Guide for the piston rod of a hydraulic steering ram, 600 a year.

The rod is ground 316, 19.96 mm in diameter, and slides 300 mm at up to 75 mm/s. The guide sits in an aluminium end cap, in a seat 30 mm in diameter and 17 deep, open toward the piston. At the bottom of the seat a groove of 28 mm diameter holds the rod's lip seal. The guide's end has to form that groove's open wall, so it must fill the seat's whole depth and not creep out.

At full stroke the rod bears on it with about 2 kN sideways, allowing for the rod's bow. It runs in mineral oil at up to 62 bar.

Side load and the seal's groove both call for a full-depth bearing. A plain phosphor bronze ring, 17 mm long, carries 2,000 / (20 × 16) = 6 MPa and runs well on stainless steel in oil.

It is turned to 30.08 mm outside, so it presses into the 30 mm seat with 0.08 mm of interference and needs no other fixing. Pressing closes the bore by about 0.04 mm. The bore is therefore cut to 20.08, and ends near 20.04, which leaves 0.08 mm of play on the rod.

Bore and outside are cut in one chucking, because any offset between them would push the rod off the seal's centre. One outer edge has a 0.6 mm chamfer to start the press, and the bore has 0.5 mm at both ends so that the rod isn't scraped.

The model, in CadQuery:

```python
"""Rod bush. Guides the rod and closes the seal's groove."""

import cadquery as cq

ROD_D = 20
RUN = 0.04  # once pressed in, the bore is this much over ROD_D; the rod is as much under it
ROD_BUSH_OD = 30
ROD_BUSH_L = 17
ROD_BUSH_TIGHT = 0.08

d, bore = ROD_BUSH_OD + ROD_BUSH_TIGHT, ROD_D + RUN + ROD_BUSH_TIGHT / 2
inner, outer = cq.selectors.RadiusNthSelector(0), cq.selectors.RadiusNthSelector(-1)

result = (
    cq.Workplane("XY")
    .circle(d / 2)
    .circle(bore / 2)
    .extrude(ROD_BUSH_L)
    .edges(inner)
    .chamfer(0.5)
    .faces("<Z")
    .edges(outer)
    .chamfer(0.3)
    .faces(">Z")
    .edges(outer)
    .chamfer(0.6)
)
```
